Stone slides and knocks against the back of each grapple jaw. This part is that back; it closes the jaw between its pivot end and its lip, and ties the plates together.

- The jaw's two side plates have outer faces 370 apart. Four inner plates stand between them.
- All plates offer the same edge: straight from 67 to 219.6 mm outward of the pivot, then an 80 degree bend of 140 radius. Both lengths are measured along the straight edge, whose line passes 98 mm from the pivot.
- The inner plates end 40 degrees into the bend; from there only the side plates support the back, 350 apart inside.
- After the bend, 79.5 mm of straight run leads to a lip 20 thick.
- It shares with the side plates a load of 17.5 kN on the lip.
- The whole grapple may weigh 260 kg. 400 pieces a year.

One curved sheet avoids a seam across the zone that stone wears most. I cut a blank from 6 mm wear steel and roll it: 153 mm flat, 80 degrees on an inside radius of 140, and 79.5 mm straight to the lip. The large radius lets hard plate bend without cracking and matches the plates' edges, so it can be welded along them.

Six millimetres keeps the mass near 360 x 432 x 6 mm x 7.85 = 7.3 kg. Ten would add almost 5 kg to each jaw.

The width is 360, which leaves 5 mm of each side plate's edge bare. That step holds a fillet weld inside the jaw's outer faces, where it is less likely to be scraped off.

The model, in CadQuery:

```python
"""Shell. The inner face of its flat lies on z = 0 from x = 0; it is rolled down toward the lip. The jaw's pivot is at x = -67, z = -98."""

from math import cos, radians, sin
import cadquery as cq

PLATE = 10
BUSH_L = 50
SIDE_PLAY = 1
RIB_Y = BUSH_L + SIDE_PLAY
FORK_GAP = BUSH_L + 2 * SIDE_PLAY
INNER_Y = RIB_Y + PLATE + FORK_GAP
SIDE_Y = INNER_Y + PLATE + FORK_GAP
FACE_Y = SIDE_Y + PLATE
BACK_FALL, BACK_H, BACK_R = 7, 98, 140
LIP_LEAN, LIP_OUT = 3, 356
LIP_START = 159
SHELL_T, SHELL_INSET, SHELL_STEP, SHELL_START = 6, 5, 1, 67


def polar(r, angle, centre=(0, 0)):
    return centre[0] + r * cos(radians(angle)), centre[1] + r * sin(radians(angle))


def on_back(along, out=BACK_H):
    """A point of the jaw, measured along and square to its falling back."""
    return polar(along, -BACK_FALL, polar(out, 90 - BACK_FALL))


SIDE_OUT = LIP_OUT - SHELL_STEP - SHELL_T
BACK_TURN = 90 - BACK_FALL - LIP_LEAN
BACK_RUN = (SIDE_OUT - BACK_R - (BACK_H - BACK_R) * cos(radians(BACK_TURN))) / sin(radians(BACK_TURN))
BACK_CENTRE = on_back(BACK_RUN, BACK_H - BACK_R)
SHELL_DROP = LIP_START - BACK_CENTRE[0] * sin(radians(LIP_LEAN)) + BACK_CENTRE[1] * cos(radians(LIP_LEAN))
SHELL_W = 2 * (FACE_Y - SHELL_INSET)

centre = (BACK_RUN - SHELL_START, -BACK_R)
roll_mid = [polar(r, 90 - BACK_TURN / 2, centre) for r in (BACK_R, BACK_R + SHELL_T)]
roll_end = [polar(r, 90 - BACK_TURN, centre) for r in (BACK_R, BACK_R + SHELL_T)]
end = [polar(SHELL_DROP, -BACK_TURN, p) for p in roll_end]

result = (
    cq.Workplane("XZ")
    .moveTo(0, SHELL_T)
    .lineTo(0, 0)
    .lineTo(centre[0], 0)
    .threePointArc(roll_mid[0], roll_end[0])
    .lineTo(*end[0])
    .lineTo(*end[1])
    .lineTo(*roll_end[1])
    .threePointArc(roll_mid[1], (centre[0], SHELL_T))
    .close()
    .extrude(SHELL_W / 2, both=True)
)
```
